A robot's wrist drive needs a mark that tells the controller, once a turn, where home is.

- The mark turns with a chain wheel and lies against the flat end of its Ø46 hub. Six M6 screws on Ø32 clamp the wheel to its reducer, and they pass through this part.
- An inductive switch, 8 mm across, points at the axis with its face on radius 35. It senses steel at up to 2 mm, and is reliable at 1 mm. Away from home it must see nothing, so leave at least 4 mm there.
- Only the clamping force of the screws acts on it.
- Oil mist and a little dust.
- 20 a year are needed.

The switch works on the distance to steel, so a flat disc with one raised lobe is enough. The middle of the lobe is at radius 34 and passes the switch at 1 mm; its corners reach radius 34.34 and still clear the switch by 0.66 mm. The rest of the disc is radius 29, and up to 30.5 where the flanks begin. That leaves at least 4.5 mm, over twice what the switch can sense.

The lobe's top is a flat about 9 mm wide, a little more than the switch's face. Its corners are rounded and its flanks run smoothly into the disc.

Six Ø6.6 holes on Ø32 match the wheel's screws, so the cam needs no fixing of its own. The 0.6 mm of play is harmless, as home is set at assembly.

Cut by laser from 3 mm DC01 sheet, it is finished in one operation, then zinc-plated against rust.

CAD program (build123d, mm):

```python
"""Drive cam."""

from dataclasses import dataclass
from math import ceil, cos, radians, sin, tan
from build123d import *

PITCH = {3: 0.5, 4: 0.7, 5: 0.8, 6: 1, 8: 1.25, 10: 1.5, 12: 1.75, 16: 2, 20: 2.5}
CLEARANCE = {3: 3.4, 4: 4.5, 5: 5.5, 6: 6.6, 8: 9, 10: 11, 12: 13.5, 16: 18}
COUNTERBORE = {4: 8, 5: 10, 6: 11, 8: 15, 10: 18, 16: 28}
CAP = "ISO4762"
SUNK = "ISO10642"
X, Y, Z = Vector(1, 0, 0), Vector(0, 1, 0), Vector(0, 0, 1)


def polar(radius, angle):
    return radius * cos(radians(angle)), radius * sin(radians(angle))


def ring(circle, count, start=0, centre=(0, 0)):
    return tuple((centre[0] + u, centre[1] + v) for u, v in (polar(circle / 2, start + k * 360 / count) for k in range(count)))


def rounded(corners):
    """The edges round corners (u, v) or (u, v, radius)."""
    arcs = []
    for before, corner, after in zip(corners[-1:] + corners[:-1], corners, corners[1:] + corners[:1]):
        tip, radius = Vector(*corner[:2]), corner[2] if len(corner) > 2 else 0
        back, on = (Vector(*before[:2]) - tip).normalized(), (Vector(*after[:2]) - tip).normalized()
        half = radians(back.get_angle(on)) / 2
        crown = tip + (back + on).normalized() * (radius / sin(half) - radius) if radius else None
        arcs.append((tip + back * (radius / tan(half)), crown, tip + on * (radius / tan(half))))
    edges = []
    for (start, crown, end), (following, _, _) in zip(arcs, arcs[1:] + arcs[:1]):
        if crown is not None:
            edges.append(Edge.make_three_point_arc(start, crown, end))
        if (following - end).length > 1e-5:
            edges.append(Edge.make_line(end, following))
    return edges


def outline(corners, plane=Plane.XY):
    face = Face(Wire(rounded(corners)))
    return plane * (face if face.normal_at().Z > 0 else -face)


def plan(corners, z=0):
    """A sketch in x and y."""
    return outline(corners, Plane.XY.offset(z))


def front(corners, y=0):
    """A sketch in x and z; it extrudes toward -y."""
    return outline(corners, Plane.XZ.offset(-y))


def chamfered(profile):
    """Points (radius, z) of a turned profile given as (diameter, z) or (diameter, z, chamfer)."""
    tips, points = [Vector(p[0] / 2, p[1]) for p in profile], []
    for k, corner in enumerate(profile):
        if len(corner) > 2:
            points += [tips[k] + (tips[n % len(tips)] - tips[k]).normalized() * corner[2] for n in (k - 1, k + 1)]
        else:
            points.append(tips[k])
    return [(p.X, p.Y) for p in points]


def turned(profile):
    """The half section of a turned piece, to revolve about Z."""
    return front(chamfered(profile))


@dataclass(frozen=True)
class Seat:
    """A flat face: a point on it, the way it looks, and the two directions in which spots on it are given."""

    origin: Vector
    way: Vector
    u: Vector
    v: Vector

    def point(self, spot=(0, 0), above=0):
        return self.origin + self.u * spot[0] + self.v * spot[1] + self.way * above

    def place(self, spot=(0, 0), above=0):
        return Location(Plane(self.point(spot, above), x_dir=self.u, z_dir=self.way))

    def raised(self, above):
        return Seat(self.point(above=above), self.way, self.u, self.v)

    def flipped(self):
        return Seat(self.origin, -self.way, self.u, self.v)


def seat(way, x=0, y=0, z=0):
    return Seat(Vector(x, y, z), way, *((Y, Z) if way.X else (X, Z) if way.Y else (X, Y)))


TOP = seat(Z)


@dataclass(frozen=True)
class Bore:
    """A hole: "drill", "tap", "ream", or flat-bottomed "pocket" and "seat" (bored to H7)."""

    kind: str
    at: Vector
    way: Vector
    d: float
    depth: float
    through: bool = False
    lead: float = 0  # 45 degree chamfer or countersink at the mouth
    pitch: float = 0

    @property
    def drill(self):
        return round(round((self.d - self.pitch - 0.2 * (self.kind == "ream")) * 20) / 20, 2)

    @property
    def drilled(self):
        return self.depth + (0 if self.through else {"tap": 2 * self.pitch, "ream": 1}.get(self.kind, 0))

    def solid(self):
        wall = [(0, 0), (self.d + 2 * self.lead, 0)] + [(self.d, -self.lead)] * bool(self.lead) + [(self.d, -self.depth)]
        if self.through or self.kind in ("pocket", "seat"):
            wall += [(0, -self.depth)]
        else:
            wall += [(self.drill, -self.depth), (self.drill, -self.drilled)] * (self.kind != "drill")
            wall += [(0, -self.drilled - self.drill / 2 / tan(radians(70)))]
        return Plane(self.at, z_dir=self.way) * Solid.revolve(turned(wall), 360, Axis.Z)


def bores(kind, face, d, depth, spots=((0, 0),), through=False, lead=None, pitch=0):
    lead = 0.5 * (kind in ("seat", "ream")) if lead is None else lead
    return [Bore(kind, face.point(s), face.way, d, depth, through, lead, pitch or (PITCH[d] if kind == "tap" else 0)) for s in spots]


def cut(holes):
    add([hole.solid() for hole in holes], mode=Mode.SUBTRACT)


@dataclass(frozen=True)
class Screws:
    """A pattern of screws. Its faces are always the joint face, looking toward the heads; grip runs from there to where the head bears."""

    d: int
    length: int
    grip: float
    spots: tuple
    head: str = CAP

    def tapped(self, face, through=0):
        depth = through or ceil(self.length - self.grip + 1.5 * PITCH[self.d])
        return bores("tap", face, self.d, depth, self.spots, bool(through))

    def cleared(self, face, thick=0):
        thick, d = thick or self.grip, CLEARANCE[self.d]
        sink = (2.24 * self.d - d) / 2 * (self.head == SUNK)
        holes = bores("drill", face.raised(thick), d, thick, self.spots, True, sink)
        if thick > self.grip:
            holes += bores("pocket", face.raised(thick), COUNTERBORE[self.d], thick - self.grip, self.spots)
        return holes

    def places(self, face):
        return [face.place(spot, self.grip) for spot in self.spots]


DRIVE_PLATE_H = 12
REDUCER_H = 38
OUTPUT_X = DRIVE_PLATE_H + REDUCER_H
CAM_X = 66
CAM_H = 3
CAM_R = 29
CAM_LOBE = 34
SPROCKET_SCREWS = Screws(6, 25, CAM_X + CAM_H - OUTPUT_X, ring(32, 6))
CAM_OUTLINE = [(-CAM_R, -CAM_R, CAM_R), (CAM_R, -CAM_R, CAM_R), (CAM_R, 14, 18), (6, CAM_LOBE, 4), (-6, CAM_LOBE, 4), (-CAM_R, 14, 18)]
CAM_HOLES = bores("drill", TOP.raised(CAM_H), CLEARANCE[6], CAM_H, SPROCKET_SCREWS.spots, True)
corners = CAM_OUTLINE
thick = CAM_H
holes = CAM_HOLES

with BuildPart() as part:
    extrude(plan(corners), thick)
    if holes:
        cut(holes)

result = part.part
```
